Six identical cross frames hold the thin belly shell of a survey drone in shape and carry its floor, which makes 360 a year. Heights are from the outside of the belly: the shell is 1.5 mm thick, 202 mm wide at 126 mm height and flat over the middle 100 mm, with superellipse corners of exponent 4 and 3° of draft. The floor's underside lies at 18 mm, and the upper deck's lip comes down to 115 mm. The floor is 156 mm wide, with notches that clear the frames from 72 mm off the middle outward. Batteries and a tank are lowered in from above and need 160 mm of clear width. Cable bundles up to 7 mm thick may run lengthwise at 72, 86 and 100 mm on both sides. A 9 mm thick landing-gear pad is bonded between the front two. In a 3.8 g pull-up the floor puts up to 120 N on one frame, and petrol may be spilt on it.

Loads come in from above, so the frame is an open U: a bar under the floor and two legs along the shell. It is a flat shape with a curved edge, which a laser cuts from 4 mm plywood without tooling. Varnish keeps petrol out.

The bar fills the 16.4 mm between shell and floor. The legs stand 168 mm apart, and between its notches the floor rests on the middle 144 mm. With 120 N spread over these, the bar bends by 120 x (168 / 4 - 144 / 8) = 2,880 N mm. Over a section modulus of 179 mm³ that is 16 MPa, modest for birch plywood.

The inner corners have a 12 mm radius, so that the legs don't split off there. Three 8 mm holes in each leg guide the cables. The lowest has only about 2 mm of wood on either side, acceptable because the leg is bonded to the shell. The legs stop at 114 mm, 1 mm below the deck's lip, and the bar covers the gear pad's whole edge.

CAD program (build123d, mm):

```python
"""Main frame, drawn flat: X runs across, Y up. The outside of the belly lies at Y = 250, so take 250 off for the brief's heights."""

import math
from functools import cache
from build123d import *

GLUE = 0.1  # bond line
NOSE_Y, CONE_Y, END_Y, WAIST_Z, SEAM_Z, BELLY_Z = -485, 940, 1235, 376, 375, 250
HULL = (
    (NOSE_Y, 101, 50, BELLY_Z, 413, WAIST_Z, 4, 3),
    (-420, 101, 50, BELLY_Z, 418, WAIST_Z, 4, 3.2),
    (-300, 101, 50, BELLY_Z, 421, WAIST_Z, 4, 3.4),
    (-120, 101, 50, BELLY_Z, 422, WAIST_Z, 4, 3.4),
    (120, 101, 50, BELLY_Z, 419, WAIST_Z, 4, 3.4),
    (300, 101, 50, BELLY_Z, 418, WAIST_Z, 4, 3.2),
    (540, 94, 46, BELLY_Z, 417, WAIST_Z, 4, 3),
    (660, 84, 38, 263, 416, WAIST_Z, 3.6, 2.8),
    (800, 70, 26, 294, 416, WAIST_Z, 3.2, 2.6),
    (CONE_Y, 54, 14, 326, 416, WAIST_Z, 2.8, 2.4),
    (1060, 38, 7, 347, 416, 380, 2.4, 2.2),
    (1160, 24, 4, 361, 415, 386, 2.2, 2),
    (1215, 14, 2, 371, 411, 391, 2, 2),
    (END_Y, 6, 1, 383, 401, 392, 2, 2),
)
DRAFT = 3  # of the belly shell's sides, in degrees
TUB_WALL = 1.5
LAP = 10
REBATE = TUB_WALL + GLUE
FRAME = 4
FLOOR_Z = 268
FRAME_Y = (-464, -402, -262, -141, 55, 220)
CHUTE_FRAME_Y = 558
FRAME_LEG, FRAME_R, GUIDE_Z, GUIDE_D = 17, 12, (322, 336, 350), 8
BULKHEAD = 3
SHELF_Y, SHELF_Z = (CHUTE_FRAME_Y + BULKHEAD, CONE_Y - LAP - 2), 361
CUT = Mode.SUBTRACT


def seat(point, way):
    return Plane(Vector(point), z_dir=Vector(way)).location


def station(y):
    """The plane across the fuselage at y, seen from the nose; it extrudes forward."""
    return Plane.XZ.offset(-y)


def faired(rows, y):
    """The row at y, on curves that pass through the given rows and never overshoot them."""
    k = max(0, min(sum(r[0] <= y for r in rows) - 1, len(rows) - 2))
    rate = lambda j, i: (rows[j + 1][i] - rows[j][i]) / (rows[j + 1][0] - rows[j][0])

    def slope(j, i):
        a, b = rate(max(j - 1, 0), i), rate(min(j, len(rows) - 2), i)
        return 2 * a * b / (a + b) if a * b > 0 else 0

    h = rows[k + 1][0] - rows[k][0]
    t = (y - rows[k][0]) / h
    return (y, *((1 + 2 * t) * (1 - t) ** 2 * rows[k][i] + t * (1 - t) ** 2 * h * slope(k, i) + t * t * (3 - 2 * t) * rows[k + 1][i] + t * t * (t - 1) * h * slope(k + 1, i) for i in range(1, len(rows[0]))))


def spline(points, tangents=None):
    return Edge.make_spline([Vector(p) for p in points], tangents, parameters=list(range(len(points))), scale=False)


def lines(*points):
    return [Edge.make_line(a, b) for a, b in zip(points, points[1:])]


def quarter(wide, high, n, lean, count=10):
    """A quarter of a superellipse from (wide, 0) to (0, high)."""
    points = []
    for k in range(count + 1):
        c, s = math.cos(math.pi / 2 * k / count), math.sin(math.pi / 2 * k / count)
        r = (abs(c) ** n + s ** n) ** (-1 / n)
        points.append(((wide - lean * r * s) * r * c, high * r * s))
    return points


def hull_edges(rows, y, wall=0):
    """The outline at y, wall inside the skin: crown, right side, belly, left side."""
    _, half, flat, belly, top, mid, below, above = faired(rows, y)
    inset = [wall * math.hypot(1, a - b) for a, b in zip(faired(rows, y + 0.5), faired(rows, y - 0.5))]
    half, belly, top = half - inset[1], belly + inset[3], top - inset[4]
    lean = (mid - belly) * math.tan(math.radians(DRAFT)) * min(below - 2, 1)
    side = [(flat + u, mid - v) for u, v in quarter(half - flat, mid - belly, below, lean)]
    crown = [(u, y, mid + v) for u, v in quarter(half, top - mid, above, 0)]
    other = [(-u, y, v) for u, _, v in crown[::-1]]
    step = math.pi / 20
    up, down, out = Vector(0, 0, top - mid) * step, Vector(0, 0, belly - mid) * step, Vector(half - flat - lean, 0, 0) * step
    return [
        spline(crown + other[1:], [up, -up]),
        spline([(-u, y, v) for u, v in side], [down + Vector(lean * step, 0, 0), out]),
        *lines((-flat, y, belly), (flat, y, belly)),
        spline([(u, y, v) for u, v in side[::-1]], [out, Vector(lean * step, 0, 0) - down]),
    ]


def hull_face(y, wall):
    """The section at y as a flat pattern: x across, y up."""
    return station(y).location.inverse() * Face(Wire(hull_edges(HULL, y, wall)))


def side_seat(y, z, wall=0):
    """The point of the left side at height z, its z axis pointing out of the skin."""
    crown, *_, flank = hull_edges(HULL, y, wall)
    side, low, high = (flank, 0, 1) if z < WAIST_Z else (crown, 0, 0.5)
    for _ in range(20):
        mid = (low + high) / 2
        low, high = (mid, high) if (side @ mid).Z < z else (low, mid)
    return seat(side @ low, Vector(0, 1, 0).cross(side % low))


def frame_half(y):
    """Half the width between a frame's legs."""
    return round(faired(HULL, y)[1]) - FRAME_LEG


def guide_x(y, z):
    return (side_seat(y, z, REBATE).position.X + frame_half(y)) / 2


def frame(y):
    """An open-topped frame whose rear face stands at y; the floor lies on its bottom bar, the loom runs through its legs."""
    low = max(FLOOR_Z, round(faired(HULL, y)[3]) + FRAME_LEG)
    with BuildPart() as former:
        with BuildSketch():
            add(hull_face(y, REBATE))
            with Locations((0, SHELF_Z if y > SHELF_Y[0] else SEAM_Z - LAP - 1)):
                Rectangle(300, 100, align=(Align.CENTER, Align.MIN), mode=CUT)
            with Locations((0, low)):
                RectangleRounded(2 * frame_half(y), 200, FRAME_R if low == FLOOR_Z else 2.5 * FRAME_R, align=(Align.CENTER, Align.MIN), mode=CUT)
            if low == FLOOR_Z:
                with Locations(*[(side * guide_x(y, z), z) for side in (1, -1) for z in GUIDE_Z]):
                    Circle(GUIDE_D / 2, mode=CUT)
        extrude(amount=FRAME)
    return former.part


@cache
def make_main_frame():
    """The belly shell has the same section at all six frames, so one shape fits them all."""
    return frame(FRAME_Y[3])


result = make_main_frame()
```
